- Guards a fibre cable against kinking where it leaves its plug, and covers the crimp there.
- Datum: flat rear face of the plug, 7.4 x 6.6 mm, z = 0; cable toward +z.
- Post: 4.5 mm diameter, bare from z = 0 to 0.8.
- Crimp sleeve: hexagon 5.55 mm across flats and 5.7 across corners, z = 0.8 to 5.3; cone to z = 6.8; hexagon 3.55 and 3.9 to z = 11.3.
- Cable: 3.0 mm jacket, which must slide through freely during assembly.
- It waits on the cable, is pushed on after crimping, and must stay on without glue.
- Side pull on the cable 13 N; bend radius wanted 30 mm or more.
- Room: 7.7 mm high, and no further back than z = 39.
- -10 to 60 °C; 400,000 a year.

Bending should start gently at the crimp and grow toward the cable, so the boot gets softer along its length. It is moulded in TPE, 30.5 mm long, and tapers from 7.0 to 4.2 mm outside.

Seven rows of slots follow the crimp, the first centred at z = 12.6. Each row is a quarter turn from the last, so the boot bends in every direction. The slots stop short of the outer sides and leave webs that hold it together.

The bore is 5.2 to 5.3 mm at the large hexagon and grips it. In front, a lip of 4.8 mm bore drops into the gap ahead of the crimp sleeve and holds the boot without glue. At the tail the 3.1 mm bore slides on the jacket, under a 0.55 mm wall. In the mould, the outer slides open first, so that the lip can strip off the core pin.

Under a hard side pull it prevents a kink, but doesn't hold 30 mm.

The part in FreeCAD (millimetres):

```python
"""Boot."""

import FreeCAD as App
import Part
from FreeCAD import Vector

CRIMP_GAP = 0.8
CRIMP_STEP = 4.5
CRIMP_CONE_END = 6.0
CRIMP_L = 10.5
BOOT_L = 30.5
BOOT_OUTLINE = [(3.3, 0), (3.5, 0.2), (3.1, 12.5), (2.7, 20), (2.25, 24), (2.1, BOOT_L)]  # radius, length
BOOT_BORE = [(1.55, BOOT_L), (1.72, CRIMP_GAP + CRIMP_L), (1.8, CRIMP_GAP + CRIMP_CONE_END), (2.6, CRIMP_GAP + CRIMP_STEP),
             (2.65, CRIMP_GAP), (2.4, CRIMP_GAP), (2.4, 0.2), (2.6, 0)]
SLOT_Z, SLOT_PITCH = 12.6, 2.65
SLOTS = [(5.3, 0.5), (5.0, 0.5), (4.7, 0.9), (4.1, 0.9), (3.5, 0.9), (3.3, 0.9), (3.2, 0.9)]  # length, width


def turned(outline):
    """A solid of revolution about z, from (radius, z) corners."""
    points = [Vector(r, 0, z) for r, z in outline]
    face = Part.Face(Part.makePolygon(points + points[:1]))
    return face.revolve(Vector(0, 0, 0), Vector(0, 0, 1), 360)


def boot_slot(row):
    """Each row of slots is a quarter turn from the last."""
    length, width = SLOTS[row]
    x, r = (length - width) / 2, width / 2
    y, z = -BOOT_L, SLOT_Z + row * SLOT_PITCH
    wire = Part.Wire([
        Part.LineSegment(Vector(-x, y, z - r), Vector(x, y, z - r)).toShape(),
        Part.Arc(Vector(x, y, z - r), Vector(x + r, y, z), Vector(x, y, z + r)).toShape(),
        Part.LineSegment(Vector(x, y, z + r), Vector(-x, y, z + r)).toShape(),
        Part.Arc(Vector(-x, y, z + r), Vector(-x - r, y, z), Vector(-x, y, z - r)).toShape(),
    ])
    slot = Part.Face(wire).extrude(Vector(0, 2 * BOOT_L, 0))
    return slot if row % 2 else slot.rotated(Vector(0, 0, 0), Vector(0, 0, 1), 90)


boot = turned(BOOT_OUTLINE + BOOT_BORE)
for row in range(len(SLOTS)):
    boot = boot.cut(boot_slot(row))

result = boot
Part.show(result)
```
